A plastic fan wheel needs a metal core to sit true on its motor's 3 mm steel shaft. The shaft extends 6.7 mm beyond a 5 mm collar, which is the datum and sets the wheel's height. Around the core, the plastic forms a disc over the first 1.3 mm and then a boss, 9.6 mm across at the disc, over the other 5.4 mm. Torque is 12 mN m running and 20 at most, at 26,000 rpm in damp air. The wheel is fitted once and never taken off; 60,000 a year.

Plastic alone would creep and loosen on a thin shaft, so the core is brass C360. It cuts freely, and 60,000 small round pieces suit a bar lathe: outside, groove, knurl and reamed bore come from one chucking, so they run true to each other.

The bore is 2.985 mm, 0.015 mm tight on the shaft. At a radius of 1.5 mm the peak torque asks only 0.020 / 0.0015 = 13 N of friction, so no key or screw is needed to upset the balance. A 0.3 mm chamfer at the collar's end starts the shaft straight.

The hub is 6 mm across and uses all 6.7 mm of shaft, which holds the wheel square. A groove 1.5 mm wide and 0.5 mm deep fills with plastic and locks the hub lengthwise; the knurl takes the torque. A smooth outside would leave the peak's 0.020 / 0.003 = 6.7 N to the plastic's grip alone, which creep and damp loosen, and the hub could slip. So a straight knurl of 0.5 mm pitch runs on both sides of the groove, 6 mm across its crests: 38 teeth, 0.25 mm deep and 5.2 mm long in all, give the plastic 38 x 0.25 x 5.2 = 49 mm2 to push on, at under 0.2 MPa.

The part in build123d (millimetres):

```python
"""Impeller hub. A knurled insert, pressed on the motor's 3 mm shaft.
The collar's face is at z = 48.3, and the shaft points down from it to z = 41.6."""

import math
from build123d import *

DRAFT = 0.8
ROOF_Z = 48.4
SHROUD_Z = 41.6
PLATE_Z = 47
PLATE_T = 1.3
FAN_SHAFT = 3
FAN_HUB_D = 6
FAN_HUB_NECK = 5
FAN_HUB_GROOVE = (44.2, 45.7)
FAN_HUB_KNURLS = 38  # straight teeth, 0.5 mm in pitch
FAN_HUB_KNURL_H = 0.25
FAN_HUB_BORE = FAN_SHAFT - 0.015


def tan(degrees):
    return math.tan(math.radians(degrees))


def polar(r, degrees):
    return r * math.cos(math.radians(degrees)), r * math.sin(math.radians(degrees))


def rod(start, way, length, d, d_end=None):
    """A round bar or cone from a point along a direction."""
    plane = Plane(start, z_dir=way)
    return Solid.make_cylinder(d / 2, length, plane) if d_end in (None, d) else Solid.make_cone(d / 2, d_end / 2, length, plane)


def post(at, z0, z1, d, draft=DRAFT):
    """An upright round of diameter d at z0 that narrows toward z1."""
    return rod((*at, z0), (0, 0, z1 - z0), abs(z1 - z0), d, d - 2 * abs(z1 - z0) * tan(draft))


def hole(at, z0, z1, d):
    return post(at, z0, z1, d, 0)


def upright(points):
    return Face(Wire.make_polygon([(x, 0, z) for x, z in points]))


def spun(points):
    """A profile of (radius, height) revolved about z."""
    return Solid.revolve(upright(points), 360, Axis.Z)


def hub_blank():
    r, top, neck = FAN_HUB_D / 2, PLATE_Z + PLATE_T, FAN_HUB_NECK / 2
    low, high = FAN_HUB_GROOVE
    knurl = Wire.make_polygon([(*polar(r - FAN_HUB_KNURL_H * (k % 2), k * 180 / FAN_HUB_KNURLS), SHROUD_Z) for k in range(2 * FAN_HUB_KNURLS)])
    groove = spun([(neck, low), (r + 1, low), (r + 1, high), (neck, high)])
    return Solid.extrude(Face(knurl), (0, 0, top - SHROUD_Z)) - groove


with BuildPart() as hub:
    add(hub_blank())
    add([hole((0, 0), SHROUD_Z, ROOF_Z, FAN_HUB_BORE), post((0, 0), PLATE_Z + PLATE_T, PLATE_Z, FAN_HUB_BORE + 0.6, 45)], mode=Mode.SUBTRACT)

result = hub.part
```
